Pulling this key out must keep a robotic mower from starting, for instance while its blades are changed.

- Its socket in the console is blind: 14.6 mm across at the mouth, narrowing by 1° a side, 14.5 mm deep. The floor is closed, as the electronics below are sealed.
- A magnetic sensor lies under the floor. Our stock ring magnet is 10 × 4 × 3 mm, with a 2.9 mm thread-forming screw 9.5 mm long, whose head is 2.4 mm high, and a nylon washer 0.5 mm thick.
- The shut lid passes 16 mm above the console's face and keeps the key in.
- It is pulled by thumb and finger, perhaps gloved, and must be easy to see.
- Sunlight when the lid is open, some rain.
- One per mower, 30,000 a year.

The key has only to bring a magnet to the socket's floor and be easy to pull. I mould it in red ASA, which keeps its colour in the sun.

The plug is 14.2 mm across at the top and tapers with the socket, so it has 0.2 mm of play a side and never sticks. The magnet sits in its foot, 3.5 mm above the floor. That is as low as it can go, because its washer and screw head fill the foot beneath it, and the foot stays 0.5 mm off the floor.

A collar 22 mm wide rests on the console and sets the depth. That is what the 0.5 mm under the foot is for, since a plug exactly as long as the socket is deep could land on its foot first. On the collar stands a grip 18 mm long and 3.4 mm thick. Its top is 10 mm above the console's face, so the lid closes over it.

A ring-shaped hollow round the screw's boss keeps the walls thin, since a solid plug of 14 mm would sink and hold voids.

The model, in CadQuery:

```python
"""Safety key. A plug with a thumb grip and a magnet in its foot; its origin is the bottom of its socket."""

import math
import cadquery as cq

LEAD_IN = 0.5  # the chamfer at the mouth of a seat
PILOT = {2.9: 2.3, 3.5: 2.8, 4.2: 3.35}  # cored holes for thread-forming screws
KEY_D = 14
KEY_DEEP = 14.5
KEY_COLLAR = 22
KEY_FOOT_Z = 0.5  # the foot stays clear of the socket's floor, so that the collar lands first
KEY_MAGNET_Z = 3.5  # leaves room in the foot for the washer and the screw's head
RING_MAGNET_OD = 10  # outside diameter
RING_MAGNET_T = 3  # thickness


def tan(degrees):
    return math.tan(math.radians(degrees))


def turned(corners):
    """A solid of revolution about z, from corners (r, z)."""
    return cq.Workplane("XZ").polyline(corners).close().revolve(360, (0, 0, 0), (0, 1, 0))


# The plug and its collar
plug_r = (KEY_D + 0.2) / 2
collar_r = KEY_COLLAR / 2
key = turned([
    (0, KEY_FOOT_Z),
    (plug_r - (KEY_DEEP - KEY_FOOT_Z) * tan(1), KEY_FOOT_Z),
    (plug_r, KEY_DEEP),
    (collar_r, KEY_DEEP),
    (collar_r - 2.5 * tan(3), KEY_DEEP + 2.5),
    (0, KEY_DEEP + 2.5),
])

# The thumb grip
grip = cq.Workplane("XY", origin=(0, 0, KEY_DEEP + 2)).rect(3.4, 18).extrude(8, taper=3)
key = key.union(grip)

# The magnet's seat, with a lead-in at its mouth, and the cored hole for its thread-forming screw
seat = KEY_MAGNET_Z + RING_MAGNET_T
seat_r = (RING_MAGNET_OD + 0.4) / 2
screw_r = (PILOT[2.9] + 0.1) / 2
lead = LEAD_IN / (1 - tan(1))  # where the lead-in meets the drafted wall
key = key.cut(turned([
    (0, KEY_FOOT_Z),
    (seat_r + LEAD_IN, KEY_FOOT_Z),
    (seat_r + LEAD_IN - lead, KEY_FOOT_Z + lead),
    (seat_r - (seat - KEY_FOOT_Z) * tan(1), seat),
    (screw_r, seat),
    (screw_r - 8 * tan(0.6), seat + 8),
    (0, seat + 8),
]))

# The hollow around the screw's boss
key = key.cut(turned([(2.9, seat), (4.8, seat), (4.6, KEY_DEEP - 1), (3.1, KEY_DEEP - 1)]))

result = key
```
